- Holds the inner ring of a support bearing on the hollow journal of a tilting cradle, and carries a switching ring on its outer side.
- Datum: the outer face of the bearing's inner ring, which spans 130 to 144.5 mm in diameter. The journal's end lies 0.2 mm below it, with a 114 mm hollow that must stay open for a motor and eight M4 threads on a 122 mm circle.
- A fixed cover with a 140 mm bore surrounds the place. Its face is at 3.8 mm, and its screw heads, on a 174 mm circle, reach 6.6 mm.
- The switching ring is held by the same M4 screws and sweeps over those heads, out to 190 mm diameter.
- If the limit switches fail, the motor drives the switching ring onto a single stop pin, 92 mm from the axis, with about 120 N m.
- The outer bearing ring floats, so there is little axial load.
- 300 a year.

The journal ends 0.2 mm short of the bearing, so this ring presses on the bearing first. Its 139 mm rim covers 4.5 mm of the inner ring and still turns inside the fixed cover with 0.5 mm all round.

The thickness comes from the switching ring. That ring must pass over screw heads 6.6 mm high, so the clamp is 8 mm thick and leaves about 1.4 mm. It does the work of a clamp and a distance ring in one piece, under one set of screws.

At the stop, 120 N m on the 61 mm screw radius is 1,970 N, or about 250 N for each of the eight screws. The single pin also pushes the ring sideways with 120 N m / 92 mm = 1,300 N, about 160 N more for each, so the worst screw has to hold about 410 N. At a friction of 0.10 a clamping force of 4.1 kN each holds this, about 470 MPa in an M4, so the screws are class 12.9; the impact itself is to be tested.

The 114 mm bore continues the journal's hollow. The part is turned from C45, with eight 4.5 mm clearance holes.

The model, in build123d:

```python
"""Inner clamp."""

from collections import namedtuple
from build123d import *

FLIP = Rot(180, 0, 0)
ABOVE, BELOW = (Align.CENTER, Align.CENTER, Align.MIN), (Align.CENTER, Align.CENTER, Align.MAX)
CLEAR = {3: 3.4, 4: 4.5, 5: 5.5, 6: 6.6, 8: 9, 10: 11, 12: 13.5}
HOLLOW_R = 57
CLAMP_T = 8
Holes = namedtuple("Holes", "kind places d depth pitch", defaults=[0])


def level(z):
    return Pos(0, 0, z)


def turn(angle):
    return Rot(0, 0, angle)


def ring(on, circle, count, start=0):
    return [on * turn(start + 360 * k / count) * Pos(circle / 2, 0) for k in range(count)]


def lifted(places, by, flip=False):
    return [p * level(by) * (FLIP if flip else Pos()) for p in places]


def drilled(places, d, depth):
    return Holes("drill", places, d, depth)


def tap_drill(h):
    """Diameter and depth of the hole under a thread."""
    return round((h.d - h.pitch) * 20) / 20, h.depth + 2 * h.pitch


def cut(holes):
    for h in holes:
        with Locations(h.places):
            Cylinder(h.d / 2, h.depth, align=BELOW, mode=Mode.SUBTRACT)
            if h.kind == "tap":
                core, depth = tap_drill(h)
                Cylinder(core / 2, depth, align=BELOW, mode=Mode.SUBTRACT)
            if h.kind == "chamfer":
                Cone(h.d / 2, h.d / 2 + h.depth, h.depth, align=BELOW, mode=Mode.SUBTRACT)
        if h.kind == "gallery":
            with Locations(lifted(h.places, -h.depth, flip=True)):
                Cone(h.d / 2, 0, 0.3 * h.d, align=ABOVE, mode=Mode.SUBTRACT)


INNER_CLAMP_SCREWS = ring(Pos(), 122, 8)
INNER_CLAMP_HOLES = [drilled(lifted(INNER_CLAMP_SCREWS, CLAMP_T), CLEAR[4], CLAMP_T)]
bore = 2 * HOLLOW_R
rim = 139
thick = CLAMP_T
holes = INNER_CLAMP_HOLES

with BuildPart() as flat:
    with BuildSketch():
        Circle(rim / 2)
        Circle(bore / 2, mode=Mode.SUBTRACT)
    extrude(amount=thick)
    cut(holes)

result = flat.part
```
